This is the upper half of a toy car's body. It closes over gears and a circuit board. Datum: body centre, x lengthwise, z = 0 where it meets the lower shell.

- Lower shell: 2.3 mm tapping screws come up at (±30.2, ±25), as far as z = 5.7.
- At each end an elbow turns on the x axis: Ø23 journal, Ø26 flange at |x| 34.3 to 35.3. Its 4 mm wide lug, which reaches 15.2 mm from the axis, comes up on the -y side and must stop upright, with up to 0.38 N·m.
- Square necks, 18 x 18 x 1.6 mm, at |x| 28.5 to 30.1, must not turn or sag.
- Ø8 pinion journals at y = 15.2, |x| 27 to 28.
- Slide switch under z = 1.9 at x = 13, y -23 to -18; its 4 mm knob, at z = -1, travels 3 mm.
- Roof cover: two Ø5 posts at x = ±10, ending at z = 20.5, screwed from inside.
- Sockets on the board reach z = 19, and stay 5 mm from the axes of the cover's screws.
- 50 N on the roof, and falls. 200,000 a year.

The shell has to be tough, hold screws and carry half of several bearings, so it is moulded in ABS with 1.5 mm walls. Everything that turns lies in the plane z = 0, so plain half-round cuts form the bearings: Ø23.2 for the elbows and Ø8.2 for the pinions. The shell pulls off its core without slides.

The roof is part of a sphere of 100 mm radius with its crown at 26.5 mm, which is stiffer than a flat one and clears the board. The screw bosses stand outside the side walls and leave the inside free. Each ends in a 1 mm spigot that locates the lower shell.

Ribs and ledges hold the necks' flanges on their edges. A rib beside each lug takes the stop load of 0.38 / 0.014 = 27 N. Two wells hang from the roof for the cover's posts, and a finger keeps the switch down. Scoops and two fins shape the outside.

The model, in CadQuery:

```python
"""Upper body shell."""

import math
import cadquery as cq

WALL, RIB, DRAFT, RIB_DRAFT, PLAY = 1.5, 1.2, 1.0, 0.6, 0.2
PILOT = 1.8
CLEAR = 2.5
BOSS = 5.0
BEND_X = 48
ELBOW_LEG = 8.5
SADDLE_R = 11.6
FLANGE_R = 13
ELBOW_END = 17.7
BODY_FLANGE = (12.7, 13.7)
LUG_W = 4
NECK_KEY = 18
NECK_FLANGE = 1.6
KEY_RIB, GATE_ROOM, KEY_PLAY, LEDGE = 1.6, 2, 0.05, 2.3  # with the lower shell's, these ribs and ledges hold all four edges of a neck's flange, and stop short of its gate mark
BODY_END, BODY_HALF, END_HALF, BODY_TOP = 37, 28.3, 19.3, 26.5
ROOF_R, ROOF_X, SHOULDER_R, SIDE_DRAFT = 100, -3, 8, 2.2
COLLAR_R, COLLAR_END = 17, BEND_X - ELBOW_LEG - 0.3
SCOOP_R, SCOOP_END_R, SCOOP_AT, SCOOP_HEADING, SCOOP_L = 40, 8, (-18, 58.6, 32), 20, 50
DISH_R, DISH_AT = 60, (47.3, 70.7, 33)
FIN, FIN_T = ((6.3, 24.6, 18), (15, 19.4, 24.8), (31, 9.8, 19.5)), 3
BODY_BOSS, BOSS_TOP = (30.2, 25), 8
COVER_SCREW_X, COVER_SEAT, SPIGOT = (-10, 10), 20.5, 1
KNOB_X, KNOB_Z, KNOB, KNOB_OUT, SWITCH_TRAVEL = 14.5, -1, 4, 31, 3
RING_MODULE = 0.75
Z_RING = 32
Z_TWIST = 8
RUN_PLAY = 0.1
TWIST_JOURNAL_X = 25.6
TWIST_JOURNAL_D = 8.1


def centres(z1, z2, module):
    return module * (z1 + z2) / 2


SHAFT_Y = centres(Z_TWIST, Z_RING, RING_MODULE) + 0.2  # opened for the pinion's shift
SWITCH = (11.6, 5, 5.8)
SWITCH_Y = -23
SWITCH_X = KNOB_X - SWITCH_TRAVEL / 2


def tan(a):
    return math.tan(math.radians(a))


def post(x, y, d, root, tip, draft=DRAFT):
    """A round boss or core pin: d across at its tip, and wider toward its root."""
    high = abs(tip - root)
    base, way = cq.Vector(x, y, root), cq.Vector(0, 0, tip - root)
    if draft:
        solid = cq.Solid.makeCone(d / 2 + high * tan(draft), d / 2, high, base, way)
    else:
        solid = cq.Solid.makeCylinder(d / 2, high, base, way)
    return cq.Workplane(obj=solid)


def block(xs, ys, root, tip, draft=RIB_DRAFT):
    """A rib or pocket: xs by ys at its tip, and wider toward its root."""
    high = abs(tip - root)
    base = cq.Plane((sum(xs) / 2, sum(ys) / 2, root), (1, 0, 0), (0, 0, tip - root))
    sides = [abs(b - a) + 2 * high * tan(draft) for a, b in (xs, ys)]
    return cq.Workplane(base).rect(*sides).extrude(high, taper=draft)


def rod(start, end, d):
    """A plain cylinder between two points."""
    way = cq.Vector(*end) - cq.Vector(*start)
    return cq.Workplane(obj=cq.Solid.makeCylinder(d / 2, way.Length, cq.Vector(*start), way))


def both_sides(shape):
    return shape.mirror("XZ", union=True)


def both_ends(shape):
    return shape.mirror("YZ", union=True)


def pilot(x, y, mouth, bottom):
    """The cored hole in which a screw forms its thread: PILOT across where the screw grips."""
    return post(x, y, PILOT - 2 * (abs(bottom - mouth) - 3) * tan(RIB_DRAFT), mouth, bottom, RIB_DRAFT)


def spigot(x, y, depth=SPIGOT):
    """The end of a boss, which locates in the other shell."""
    return post(x, y, BOSS - 0.1, 0, -depth)


def lens(inset, z):
    """The body's plan, drawn up to z with the draft of its sides."""
    bulge = BODY_HALF - END_HALF
    radius = (BODY_END**2 + bulge**2) / (2 * bulge)
    tip = 2 * (radius - inset - z * tan(SIDE_DRAFT))
    end = BODY_END - inset - z * tan(RIB_DRAFT)
    plan = block((-end, end), (-BODY_END, BODY_END), 0, z)
    for side in (1, -1):
        plan = plan.intersect(post(0, side * (radius - BODY_HALF), tip, 0, z, SIDE_DRAFT))
    return plan


def dome(inset=0.0):
    """The upper body before its scoops are cut."""
    centre = cq.Plane((ROOF_X, 0, BODY_TOP - ROOF_R), (0, 1, 0), (-1, 0, 0))
    return (
        lens(inset, BODY_TOP + 3)
        .intersect(cq.Workplane(centre).sphere(ROOF_R - inset))
        .faces("%SPHERE")
        .edges()
        .filter(lambda e: abs(e.Center().y) > END_HALF - 5)
        .fillet(SHOULDER_R - inset)
    )


def scoop(inset):
    return (
        cq.Workplane("XY")
        .moveTo(-SCOOP_L, 0)
        .lineTo(inset, 0)
        .lineTo(inset, SCOOP_R - SCOOP_END_R)
        .tangentArcPoint((-SCOOP_END_R, SCOOP_R + inset), relative=False)
        .lineTo(-SCOOP_L, SCOOP_R + inset)
        .close()
        .revolve(360, (0, 0, 0), (1, 0, 0))
        .rotate((0, 0, 0), (0, 0, 1), SCOOP_HEADING)
        .translate(SCOOP_AT)
    )


def fin():
    """The raised edge of the rear quarter, beside the cover."""
    a, top, b = (cq.Vector(*p) for p in FIN)
    along = cq.Vector(b.x - a.x, b.y - a.y, 0).normalized()
    wall = cq.Plane((a.x, a.y, 0), along, along.cross(cq.Vector(0, 0, 1)))
    spots = [(wall.toLocalCoords(p).x, p.z) for p in (a, top, b)]
    return (
        cq.Workplane(wall)
        .moveTo(*spots[0])
        .threePointArc(spots[1], spots[2])
        .lineTo(spots[2][0], spots[0][1] - 3)
        .lineTo(spots[0][0] + 1, spots[0][1] - 3)
        .close()
        .extrude(-FIN_T)
    )


def body_skin(inset=0.0):
    skin = dome(inset)
    if not inset:
        skin = skin.union(fin()).union(fin().mirror("XZ"))
    for cutter in (scoop(inset), cq.Workplane("XY", origin=DISH_AT).sphere(DISH_R + inset)):
        skin = skin.cut(cutter).cut(cutter.mirror("XZ"))
    return skin


def body_screws():
    return [(a * BODY_BOSS[0], b * BODY_BOSS[1]) for a in (-1, 1) for b in (-1, 1)]


def collars():
    return rod((-BEND_X, 0, -0.3), (BEND_X, 0, -0.3), 2 * COLLAR_R).intersect(
        block((0.2 - COLLAR_END, COLLAR_END - 0.2), (-BODY_HALF, BODY_HALF), 0, COLLAR_R)
    )


NECK_BACK = BEND_X - ELBOW_END - PLAY - NECK_FLANGE - 0.2


def spine_fittings():
    """At each end: the ribs and ledges that hold the neck and the twist shaft, and the stop for the elbow's lug"""
    far, key = BODY_TOP + 1, NECK_KEY / 2 + KEY_PLAY
    ribs = (
        block((NECK_BACK - RIB, NECK_BACK - 0.1), (key - 1.5, BODY_HALF), far, 0)
        .union(block((NECK_BACK - 1, NECK_BACK + NECK_FLANGE - 0.2), (key + 0.1, key + KEY_RIB), far, GATE_ROOM))
        .union(block((NECK_BACK - 0.9, NECK_BACK + NECK_FLANGE - 0.2), (key - LEDGE, key + 1), far, key))
    )
    stop = block((BEND_X - BODY_FLANGE[1] - 0.1, BODY_END), (LUG_W / 2 + 0.03, LUG_W / 2 + 2), far, FLANGE_R + 0.3)
    return both_ends(both_sides(ribs).union(stop))


def pinion_room():
    """Eases the wall beside a twist pinion's teeth"""
    return rod((NECK_BACK + 0.5, SHAFT_Y, 0), (BEND_X - BODY_FLANGE[1], SHAFT_Y, 0), TWIST_JOURNAL_D + 0.5)


def knob_slot():
    half = (KNOB + SWITCH_TRAVEL) / 2 + PLAY
    return block((SWITCH_X - half, SWITCH_X + half), (SWITCH_Y - 0.5, -KNOB_OUT), -1, KNOB_Z + KNOB / 2 + PLAY, 3)


def body_shell(fittings):
    x, y = BODY_BOSS
    web = 1.5
    boss = post(x, y, BOSS, 0, BOSS_TOP).union(block((x - web, x + web), (END_HALF, y), 0, BOSS_TOP - 1))
    inside = spine_fittings()
    for fitting in fittings:
        inside = inside.union(fitting)
    journal = rod((TWIST_JOURNAL_X, SHAFT_Y, 0), (NECK_BACK + 1, SHAFT_Y, 0), TWIST_JOURNAL_D + RUN_PLAY)
    return (
        body_skin()
        .union(collars())
        .union(both_ends(both_sides(boss)))
        .cut(body_skin(WALL))
        .union(inside.intersect(body_skin(WALL / 2)))
        .cut(rod((-BEND_X, 0, 0), (1 - BODY_END + WALL, 0, 0), 2 * SADDLE_R))
        .cut(rod((BEND_X, 0, 0), (BODY_END - WALL - 1, 0, 0), 2 * SADDLE_R))
        .cut(both_ends(journal))
        .cut(both_ends(pinion_room()))
        .cut(knob_slot())
    )


wells = [post(x, 0, BOSS + 2 * RIB + PLAY, BODY_TOP, COVER_SEAT - RIB) for x in COVER_SCREW_X]
finger = block((SWITCH_X - RIB / 2, SWITCH_X + RIB / 2), (SWITCH_Y + 1.5, -BODY_HALF), BODY_TOP, KNOB_Z + SWITCH[2] / 2 + 0.1)  # keeps the switch down

shell = body_shell([*wells, finger])
for x, y in body_screws():
    shell = shell.union(spigot(x, y)).cut(pilot(x, y, -1.2, BOSS_TOP - WALL))
for x in COVER_SCREW_X:
    shell = shell.cut(post(x, 0, BOSS + PLAY, BODY_TOP + 1, COVER_SEAT)).cut(post(x, 0, CLEAR, BODY_TOP, 0, 0))

result = shell
```
